Roof sheet for a foamed refrigerator body. It closes the foam's cavity and holds a decorative header at the front. x from the middle, y back from the front face, z from the floor.

- It rests at z = 1,998.4 on a front member's ledge, which runs from y = 0 to 45 and has 6.4 mm holes under the header's screws, for nuts to pass through. Rivets of 3 mm join them at x = -250, 0 and 250, y = 36.
- Side panels have inner faces at x = ±342.2. Their rear edges turn inwards to x = ±325, just in front of y = 740, and their front edges to x = ±308, between y = 0 and 0.8. Both reach up to the roof's upper side.
- The back sheet lies on y = 740 and is riveted at x = -250, 0 and 250, z = 1,986.
- The header's flange lies on the roof and is screwed down with M4 at x = -250, 0 and 250, y = 14. It must come off again after foaming.
- Above eye level, in warm, greasy air.
- Yearly need: 3,000.

Out of sight above eye level, galvanised DX51D does the job more cheaply than stainless. The sheet is 0.8 mm, laser-cut and folded on the brake.

Both sides and the rear fold down about 23 mm. The side flanges fit inside the side panels, and the rear one takes three rivets from the back sheet. It spans x = ±324, so it ends 1 mm short of the panels' turned-in edges, which lie in the same plane. The sheet doesn't quite close the cavity: beyond x = ±324 it runs only from y = 3 to 737, which leaves a slot of about 18 x 2.2 mm at each of the four corners. Foam would come out there, so polythene tape, 50 mm wide, goes over each corner from outside once the back sheet is on, and folds down over the side panel and the front or back. It's peeled off when the foam has set, before the header goes on. Running the flat sheet on into the corners wouldn't save the tape, as gaps would remain beside the bends.

The front edge stays flat, because it has to lie on the ledge. Three 3.1 mm holes there take the rivets. Three 6 mm holes hold M4 rivet nuts for the header: once the foam has set, nothing can be reached from below, so the threads must belong to the sheet.

The model, in CadQuery:

```python
"""Top."""

import cadquery as cq

HALF = 343
HEIGHT = 2000
DEPTH = 740
T = 0.8
RIVET_HOLE = 3.1
NUT_D = 6
ROOF = HEIGHT - 2 * T
HIGH_RIVETS, TOP_RIVETS = ([(x, v) for x in (-250, 0, 250)] for v in (HEIGHT - 14, 36))
HEADER_SCREWS = [(x, 14) for x in (-250, 0, 250)]

z, rim, x = HEIGHT - T, HEIGHT - 24, HALF - T

# Bent sheet: the inside radius is T
back = (
    cq.Workplane("YZ", origin=(19 - HALF, 0, 0))
    .moveTo(DEPTH, rim)
    .lineTo(DEPTH, z - 2 * T)
    .tangentArcPoint((-2 * T, 2 * T))
    .lineTo(T, z)
    .lineTo(T, z - T)
    .lineTo(DEPTH - 2 * T, z - T)
    .tangentArcPoint((T, -T))
    .lineTo(DEPTH - T, rim)
    .close()
    .extrude(2 * HALF - 38)
)
# The slots left at the four corners are taped over from outside for foaming
sides = (
    cq.Workplane("XZ", origin=(0, DEPTH - 3, 0))
    .moveTo(x, rim)
    .lineTo(x, z - 2 * T)
    .tangentArcPoint((-2 * T, 2 * T))
    .lineTo(-x + 2 * T, z)
    .tangentArcPoint((-2 * T, -2 * T))
    .lineTo(-x, rim)
    .lineTo(-x + T, rim)
    .lineTo(-x + T, z - 2 * T)
    .tangentArcPoint((T, T))
    .lineTo(x - 2 * T, z - T)
    .tangentArcPoint((T, -T))
    .lineTo(x - T, rim)
    .close()
    .extrude(DEPTH - 6)
)

roof = cq.Workplane("XY", origin=(0, 0, ROOF))
top_rivets = roof.pushPoints(TOP_RIVETS).circle(RIVET_HOLE / 2).extrude(HEIGHT - ROOF)
header_screws = roof.pushPoints(HEADER_SCREWS).circle(NUT_D / 2).extrude(HEIGHT - ROOF)
high_rivets = (
    cq.Workplane("XZ", origin=(0, DEPTH + 2, 0))
    .pushPoints(HIGH_RIVETS)
    .circle(RIVET_HOLE / 2)
    .extrude(4)
)

result = back.union(sides).cut(top_rivets).cut(header_screws).cut(high_rivets)
```
